- Sliding plate of a tray gripper: it joins two guide blocks, a cylinder's driver block and the moving jaw.
- Datum: the middle of the plate; x runs along the stroke.
- Above, at y = ±185 mm: guide blocks, 92 mm long and 44 wide, each with four M5 threads on 50 x 32 mm, 9 mm deep.
- Above, in the middle: the driver block, held by two M8 screws at y = ±17 that pass up through jaw and plate.
- Below: the jaw's folded edge, 8 mm thick, also held by M8 screws at y = ±120.
- The jaw grips 316 mm below the plate. Clamping puts about 330 N m of tilt on the two guides together.
- Weight counts against payload.
- One per gripper, 400 a year.

All neighbours are flat, so the carriage is a flat plate: 110 x 430 x 12 mm in 6061-T6, laser-cut, drilled in a jig, its edges broken, and anodised. It reaches 8 to 9 mm past the guide blocks on the outside.

The jaw's tilt twists the plate on its way to the guides. Each half takes about 165 N m, which in a 110 x 12 section gives 3 x 165,000 / (110 x 12²) = 31 MPa. An 8 mm plate would see 70 MPa and twist more than three times as far, which shows at the pads 316 mm lower.

Twelve millimetres also suit the screws: M5 x 18 enter the guide blocks by 6 mm, short of their 9 mm threads. The jaw's outer screws find their M8 thread in the plate itself, so no nuts are needed between the beams. The two middle holes are plain, as their screws go on into the driver block.

The part in CadQuery (millimetres):

```python
"""Gripper carriage: the origin is the middle of its underside, and the guide blocks sit on z = 12."""

import cadquery as cq

CLEARANCE = {5: 5.5, 8: 9}

BEAM_Y = 185
BLOCK_SCREWS = (50, 32)
CARRIAGE_THICKNESS = 12
BLOCK_BOLTS = [
    (u * BLOCK_SCREWS[0] / 2, y + v * BLOCK_SCREWS[1] / 2)
    for y in (-BEAM_Y, BEAM_Y)
    for u in (-1, 1)
    for v in (-1, 1)
]
DRIVER_BOLTS = [(0, y) for y in (-17, 17)]
PADDLE_BOLTS = [(0, y) for y in (-120, 120)]

result = (
    cq.Workplane("XY")
    .box(110, 430, CARRIAGE_THICKNESS, centered=(True, True, False))
    .edges("|Z")
    .fillet(8)
    .faces(">Z")
    .workplane(origin=(0, 0, CARRIAGE_THICKNESS))
    .pushPoints(DRIVER_BOLTS)
    .hole(CLEARANCE[8])
    .faces(">Z")
    .workplane(origin=(0, 0, CARRIAGE_THICKNESS))
    .pushPoints(BLOCK_BOLTS)
    .hole(CLEARANCE[5])
    .faces(">Z")
    .workplane(origin=(0, 0, CARRIAGE_THICKNESS))
    .pushPoints(PADDLE_BOLTS)
    .hole(8)  # M8 thread, right through
)
```
